Design the large gear that drives a table's ball screw from its stepper. Datum is the outer face of the screw's tail bearing; its inner ring is 24.4 across there.

- Shaft: 14 diameter, ending 15.5 from the datum, with a 5 x 5 x 12 key lying from 1 to 13. An M6 screw with a 22 mm washer goes into its end.
- Pinion: 20 teeth, module 1.25, 20° pressure angle, from 4 to 17, on centres of 62.5.
- Case: its floor is 2 from the datum, its lid 27, and there is a radius of 53 free round the shaft.

The motor can put up to 7.2 N m on your gear. It reverses constantly, and lost motion shows in the cut. It runs in grease, closed in. We need 400 a year.

Centres of 62.5 at module 1.25 make 100 teeth in all, so this gear has 80 and the ratio is 4:1. Its tip diameter is 102.5, inside the case.

At 7.2 N m the tooth force is 7.2 / 0.05 = 144 N. On a face 11 wide that bends the teeth at about 24 MPa, so plain C45 does without hardening. The blank is turned, the keyway broached and the teeth hobbed. The teeth are thinned by 0.05. With a pinion cut the same way, the play is 0.1 at the pitch circle, or about 0.0013 mm at a 4 mm lead.

The teeth lie from 5 to 16, which is 3 clear of the case's floor and 1 inside the pinion's face at each end. A hub of 23 diameter reaches back to the bearing and touches only its inner ring. The gear ends at 16, 0.5 beyond the shaft, so the washer clamps the gear and not the shaft.

The model, in build123d:

```python
"""Feed gear, with its axis along x. The brief's datum, the bearing's outer face, lies at x = 6."""

import math
from functools import cache
from build123d import *

ADD, CUT = Mode.ADD, Mode.SUBTRACT
UP = (0, 0, 1)
REAR = (1, 0, 0)
FAR = (0, 1, 0)
BACKLASH = 0.04
FEED_END = 14
FEED_MODULE = 1.25
FEED_WHEEL = 80
FEED_WHEEL_X = (11, 22)


def span(size, middle=0):
    return middle - size / 2, middle + size / 2


def mid(reach):
    return sum(reach) / 2


def polar(radius, angle, centre=(0, 0)):
    return centre[0] + radius * math.cos(math.radians(angle)), centre[1] + radius * math.sin(math.radians(angle))


def pad(sketch, axis, reach, mode=ADD, draft=0, edge=0, bevel=0):
    """Extrudes a sketch along an axis; the sketch shows the other two axes in the order x, y, z.
    With draft it narrows from the first limit to the second, where its edge is rounded or bevelled."""
    root, tip = reach if draft else sorted(reach)
    plane, way = {"X": (Plane.YZ.offset(root), REAR), "Y": (Plane.XZ.offset(-root), FAR), "Z": (Plane.XY.offset(root), UP)}[axis]
    step = Vector(way) * (tip - root)

    def tapered(face):
        solid = Solid.extrude_taper(face if face.normal_at().Z > 0 else -face, (0, 0, step.length), draft)
        if edge:
            solid = solid.fillet(edge, solid.faces().sort_by(Axis.Z)[-1].edges())
        if bevel:
            solid = solid.chamfer(bevel, None, solid.faces().sort_by(Axis.Z)[-1].edges())
        return plane * (solid if step.dot(plane.z_dir) > 0 else solid.mirror(Plane.XY))
    add([tapered(face) if draft else Solid.extrude(plane * face, step) for face in sketch.faces()], mode=mode)


def block(x, y, z, mode=ADD, r=0, axis="Z", **taper):
    """A box between the given limits, its edges along the axis rounded. A list of limits across the axis makes a pattern."""
    us, vs, reach = {"X": (y, z, x), "Y": (x, z, y), "Z": (x, y, z)}[axis]
    centres = {}
    for u in us if isinstance(us, list) else [us]:
        for v in vs if isinstance(vs, list) else [vs]:
            centres.setdefault((abs(u[1] - u[0]), abs(v[1] - v[0])), []).append((mid(u), mid(v)))
    with BuildSketch() as section:
        for size, places in centres.items():
            with Locations(*places):
                if r:
                    RectangleRounded(*size, r)
                else:
                    Rectangle(*size)
    pad(section.sketch, axis, reach, mode, **taper)


def rod(axis, d, reach, *centres, mode=ADD, **taper):
    with BuildSketch() as section, Locations(*(centres or [(0, 0)])):
        Circle(d / 2)
    pad(section.sketch, axis, reach, mode, **taper)


def bore(axis, d, reach, *centres):
    rod(axis, d, reach, *centres, mode=CUT)


def teeth(axis, module, count, reach, tooth_at):
    """A spur gear with 20 degree involute flanks, one tooth pointing at the given angle."""
    pitch, backlash = module * count / 2, BACKLASH * module
    base, tip, root = pitch * math.cos(math.radians(20)), pitch + module, pitch - 1.25 * module
    involute = lambda r: math.tan(math.acos(base / r)) - math.acos(base / r)
    half = lambda r: math.degrees((math.pi * module / 2 - backlash) / (2 * pitch) + involute(pitch) - involute(max(r, base)))
    edges = []
    for k in range(count):
        at, following = tooth_at + k * 360 / count, tooth_at + (k + 1) * 360 / count
        for side in (-1, 1):
            edges.append(Edge.make_three_point_arc(*(polar(r, at + side * half(r)) for r in (max(root, base), pitch, tip))))
            if root < base:
                edges.append(Edge.make_line(*(polar(r, at + side * half(r)) for r in (root, base))))
        edges.append(Edge.make_line(polar(tip, at - half(tip)), polar(tip, at + half(tip))))
        edges.append(Edge.make_line(polar(root, at + half(root)), polar(root, following - half(root))))
    pad(Face(Wire(edges)), axis, reach)


KEYS = {12: (4, 4, 2.5, 1.8), 14: (5, 5, 3, 2.3), 25: (8, 7, 4, 3.3)}  # DIN 6885: width, height, depth in the shaft and in the hub


def keyed_bore(axis, d, reach):
    width, _, _, depth = KEYS[d]
    bore(axis, d, reach)
    block(*{"X": (reach, span(width), (0, d / 2 + depth)), "Y": (span(width), reach, (0, d / 2 + depth)), "Z": ((0, d / 2 + depth), span(width), reach)}[axis], CUT)


@cache
def make_feed_gear():
    with BuildPart() as gear:
        teeth("X", FEED_MODULE, FEED_WHEEL, FEED_WHEEL_X, 0)
        rod("X", 23, (6, FEED_WHEEL_X[0]))
        keyed_bore("X", FEED_END, (6, FEED_WHEEL_X[1]))
    return gear.part


result = make_feed_gear()
```
